Three UV-C tubes stand round a robot's mast. Behind each we need a reflector that also carries the edges of the covers between the tubes.

Datum: the mast's axis, and the tube's mid-height; angles from the tube's direction.

- Mast: a flat face 48 mm from the axis, at least 50 mm wide, with M3 threads on its middle line at heights ±206.8 mm.
- Lamp holders: fixed by the same screws, 30 mm wide. The tube's axis lies 29 mm in front of their seat.
- Tube: 26 mm diameter, 437 mm long, 253.7 nm, with 33 mm collars. It comes out forward.
- Covers: inner radius 97 mm, M3 screws at ±30°, heights -76 and 109 mm. Only their outside can be reached.
- Lamp leads, 3 mm, enter from one side at each end.
- Free height: -263 to 232 mm.
- 900 a year.

At 253.7 nm white paint absorbs the light, so the reflector is unpainted, bright aluminium, anodised. One 1.5 mm sheet with four bends does both jobs.

The back is 42 mm wide and lies on the mast's flat, clamped there by the lamp holders' own screws through 3.4 mm holes. From it two wings lean out by about 25° each and open the channel to 79 mm. They pass 31 mm from the tube's axis, which leaves 18 mm beside the glass and 15 beside the collars, so the tube comes out forward.

The outer bends turn each wing into a lip some 18 mm wide, square to the 30° direction, on which the covers lie. The lips can't be reached from behind once the covers are on, so each has two 4.2 mm holes for pressed-in M3 nuts.

Two 7 mm holes in one wing let the lamp leads through near the tube's ends. The sheet is 492 mm long and stays within the free height.

The model, in CadQuery:

```python
"""Neck reflector. One lamp channel; its lips carry the neck covers.

The mast's axis is z, and the tube stands toward -y. Heights count from the floor: the tube's middle lies at z = 1176.
"""

import math
import cadquery as cq

WALL = 3
NECK_R = 100
NECK_Z = (915, 1408)
CORE_FLAT = 48
TUBE_L = 437
HOLDER_T = 12
HOLDER_SCREW = 12
NECK_TUBE_Z = 1176
SHEET = 1.5
CHANNEL_HALF = 21
CHANNEL_EDGE = 24
NECK_SCREWS = (1100, 1285)
NECK_SCREW_ARC = 30
CLEAR = {3: 3.4, 4: 4.5, 5: 5.5, 6: 6.6, 8: 9}
CLINCH = {3: (4.2, 6.3), 4: (5.4, 7.9)}  # a self-clinching nut's hole and body


def sin(a):
    return math.sin(math.radians(a))


def cos(a):
    return math.cos(math.radians(a))


def tan(a):
    return math.tan(math.radians(a))


def turned(points, *bearings):
    """Plan points of the front, repeated at each bearing."""
    return [(x * cos(b) - y * sin(b), x * sin(b) + y * cos(b)) for b in bearings for x, y in points]


def outward(r, z=0, bearing=0, axis=(0, 0)):
    """A plane on an upright face: its normal points away from the axis, its y up."""
    x, y = axis
    return cq.Plane(
        origin=(x + r * sin(bearing), y - r * cos(bearing), z),
        xDir=(cos(bearing), sin(bearing), 0),
        normal=(sin(bearing), -cos(bearing), 0),
    )


def mirrored(points):
    """The right half of a symmetric run of points, with its left half put before it."""
    return [(-x, y) for x, y in reversed(points)] + list(points)


def strip(points, t, z, height):
    """A bent sheet: one face runs through the points, and the metal lies to their left."""
    line = [cq.Vector(x, y) for x, y in points]
    runs = [(b - a).normalized() for a, b in zip(line, line[1:])]
    left = [cq.Vector(-d.y, d.x) for d in runs]
    far, bends = [line[0] + left[0] * t], []
    for p, a, b in zip(line[1:], left, left[1:]):
        q = p + (a + b) * (t / (1 + a.dot(b)))
        far.append(q)
        inner, outer = (q, p) if a.cross(b).z > 0 else (p, q)
        bends += [(inner, t), (outer, 2 * t)]
    far.append(line[-1] + left[-1] * t)

    corners = [(p.x, p.y) for p in line + far[::-1]]
    body = cq.Workplane("XY", origin=(0, 0, z)).polyline(corners).close().extrude(height)
    for p, radius in bends:
        corner = cq.selectors.NearestToPointSelector((p.x, p.y, z + height / 2))
        body = body.edges("|Z").edges(corner).fillet(radius)
    return body


def drill(body, planes, d, depth):
    for plane in planes:
        body = body.cut(cq.Workplane(plane).circle(d / 2).extrude(-depth))
    return body


HOLDER_Z = TUBE_L / 2 + 0.3
HOLDER_SCREWS = (HOLDER_SCREW - HOLDER_Z, HOLDER_Z - HOLDER_SCREW)
LAMP_WAY = HOLDER_Z + HOLDER_T / 2
CHANNEL_BACK, WING, WING_WAY = CORE_FLAT + SHEET, 63.5, (29, -64)
LIP_R = (NECK_R - WALL) * cos(4.5)
LIP_HOLES = [outward(LIP_R, z, bearing=a * (60 - NECK_SCREW_ARC)) for a in (-1, 1) for z in NECK_SCREWS]

lip = 60 - NECK_SCREW_ARC
section = mirrored([(CHANNEL_HALF, -CHANNEL_BACK), *turned([(LIP_R * tan(CHANNEL_EDGE - lip), -LIP_R), (LIP_R * tan(4.5), -LIP_R)], lip)])
reflector = strip(section, SHEET, NECK_Z[0], NECK_Z[1] - NECK_Z[0] - 1)
reflector = drill(reflector, [outward(CHANNEL_BACK, NECK_TUBE_Z + z) for z in HOLDER_SCREWS], CLEAR[3], SHEET)
reflector = drill(reflector, LIP_HOLES, CLINCH[3][0], SHEET)
reflector = drill(reflector, [outward(4, NECK_TUBE_Z + z, -WING, WING_WAY) for z in (2 - LAMP_WAY, LAMP_WAY - 2)], 7, 8)

result = reflector
```
